- Closes the front of a small pneumatic escapement and keeps its interlock in place.
- Datum: middle of the body's finger end, z toward the head. The body has a step 34 mm wide, 32 mm long and 2.8 mm deep; the cover may not stand out of it.
- M2 threads in the step at x ±13.2, z 3.7 and 28.3.
- It holds down a plate that bears on it at z 0 to 1.5 and z 29.6 to 31.1, within x ±9.9.
- Behind it, with 0.1 to 0.15 mm of room, are a rocking cam, a 3 mm pin at x 0, z 5, and two 4.5 mm rollers on pins at x ±7, which travel from z 15.5 to 23.7. None of them may creep forward.
- The plate pushes on it with about 10 N; no air pressure behind it.
- Low mass is welcome. 2,000 a year, used indoors.

A flat lid that clamps another plate has to be flat itself, so I mill both faces of 6061 bar and hard anodise it against the moving parts behind. It fills the step at 34 x 2.8 mm, and is 31.85 mm long to leave a 0.15 mm seam at the head end.

Four countersinks, 4.2 mm across, take M2 heads flush. The screws' pattern is wide, outside the moving parts.

With so little load, metal can go. Three pockets of 6.5 x 18 mm, 1.7 mm deep, save about 1.5 g and leave 1.1 mm of skin. Their places matter more than their depth: the lands between them run from 3.25 to 9.35 mm off the centre, right over the rollers and their pins. The middle pocket starts at 7 mm, past the pivot's edge at 6.5 mm, so that pin is also kept in.

CAD program (OpenSCAD, mm):

```openscad
// Cover. Its inner face lies on z = 0; y runs toward the head.

$fn = 96;
eps = 0.01;

WIDTH = 34;
CORNER_R = 0.3;
EDGE = 0.2;  // broken edges
COVER_L = 32;
COVER_T = 2.8;
SEAM = 0.15;
// pockets inside the cover; the lands between them keep cam, rollers and pins in
RELIEF_X = 12.6;
RELIEF_W = 6.5;
RELIEF_L = 18;
RELIEF_DEEP = 1.7;
SCREW_PITCH_X = 26.4;
SCREW_PITCH_Z = 24.6;
SCREW_HOLE = 2.2;
SCREW_SINK = 4.2;
SCREWS = [for (s = [[-1, -1], [1, -1], [1, 1], [-1, 1]])
    [s[0] * SCREW_PITCH_X / 2, COVER_L / 2 + s[1] * SCREW_PITCH_Z / 2]];
ROOM_R = 3.2;
SIDES = [-1, 1];

module rounded_rectangle(width, length, r) {
    offset(r = r)
        square([width - 2 * r, length - 2 * r], center = true);
}

module plate() {
    length = COVER_L - SEAM;
    translate([0, length / 2, 0])
        hull() {
            linear_extrude(COVER_T)
                rounded_rectangle(WIDTH - 2 * EDGE, length - 2 * EDGE, CORNER_R - EDGE);
            translate([0, 0, EDGE])
                linear_extrude(COVER_T - 2 * EDGE)
                    rounded_rectangle(WIDTH, length, CORNER_R);
        }
}

// 90 degree countersink, its rim on z = COVER_T
module screw_hole() {
    sink = (SCREW_SINK - SCREW_HOLE) / 2;
    translate([0, 0, -eps])
        cylinder(d = SCREW_HOLE, h = COVER_T + 2 * eps);
    translate([0, 0, COVER_T - sink])
        cylinder(r1 = SCREW_HOLE / 2, r2 = SCREW_SINK / 2 + eps, h = sink + eps);
}

module cover() {
    difference() {
        plate();
        for (side = concat([0], SIDES))
            translate([side * RELIEF_X, COVER_L / 2, -eps])
                linear_extrude(RELIEF_DEEP + eps)
                    rounded_rectangle(RELIEF_W, RELIEF_L, ROOM_R);
        for (p = SCREWS)
            translate(p)
                screw_hole();
    }
}

cover();
```
